At its idle end, a robot vacuum's brush roller turns on a 3 mm steel pin. The piece wanted here holds that end's bearing and lifts out with the roller when the owner clears hair.

- Bearing: a sintered bush, 3 mm bore, 6 mm outside, 6 mm long, pressed in flush with the face toward the roller.
- The pin enters 6.4 mm past that face.
- Seat in the brush deck: a trough 11.9 mm wide and 10.4 mm long at its mouth, narrowing to 11.7 and 10.2 mm at its floor, its floor 5.75 mm from the roller's axis, open toward the room's floor. A bar on the removable guard closes it 5.7 mm from the axis.
- The piece must not turn in its seat; 1,200 rpm, radial load up to 7 N.
- Hair and grit must not get in from the outer end.
- Drops in by hand, in any of its positions. Quantity: 60,000 a year.

A square block cannot turn in a trough and fits in four positions, so the owner cannot put it in wrongly. It is 10 mm long and 11.4 mm square at its closed end; the draft brings it to 11.2 mm at the bush's face. That leaves 0.2 to 0.3 mm at each side at the height of the axis. Between the trough's floor and the guard's bar the play is 0.05 mm at the closed end and about 0.26 mm at the bush's face, so that end can move a little up and down with the roller. Its long edges are rounded to 2.5 mm so that it finds the trough easily.

Acetal suits a piece that is handled often and sits in grit: it is tough and slides without grease. The bush's seat ends in a straight land of 5.94 mm, a 0.06 mm press on the 6 mm bush, with a small lead-in at its mouth.

Behind the bush a 4.4 mm hole gives the pin's end room. It stops 1.5 mm short of the outer face, which keeps hair out. The moulding's gate sits on that closed end, away from the bearing.

CAD program (CadQuery, mm):

```python
"""Roller cap. Holds the bush of the idle end, and lies in the deck under the guard."""

import math
import cadquery as cq

DRAFT = 0.6
LAND = 2.8
THIN = 1.5
CAP_HALF = 5.7
CAP_L = 10
SLOPE = math.tan(math.radians(DRAFT))


def seat(d, length, lead=0.3):
    """Seats for bushes and shafts: a lead-in at z0, draft, and a straight land that ends at z1."""
    mouth = d / 2 + (length - LAND) * SLOPE
    return (
        cq.Workplane("XZ")
        .polyline([
            (0, 0),
            (mouth + lead, 0),
            (mouth, lead),
            (d / 2, length - LAND),
            (d / 2, length),
            (0, length),
        ])
        .close()
        .revolve(360, (0, 0), (0, 1))
    )


outline = cq.Sketch().rect(2 * CAP_HALF, 2 * CAP_HALF).vertices().fillet(2.5)

cap = (
    cq.Workplane("YX", origin=(0, 0, CAP_L))
    .placeSketch(outline)
    .extrude(CAP_L, taper=DRAFT)
    .cut(seat(5.94, 6))
    .cut(cq.Workplane("XY").circle(4.4 / 2).extrude(CAP_L - THIN))
)

result = cap
```
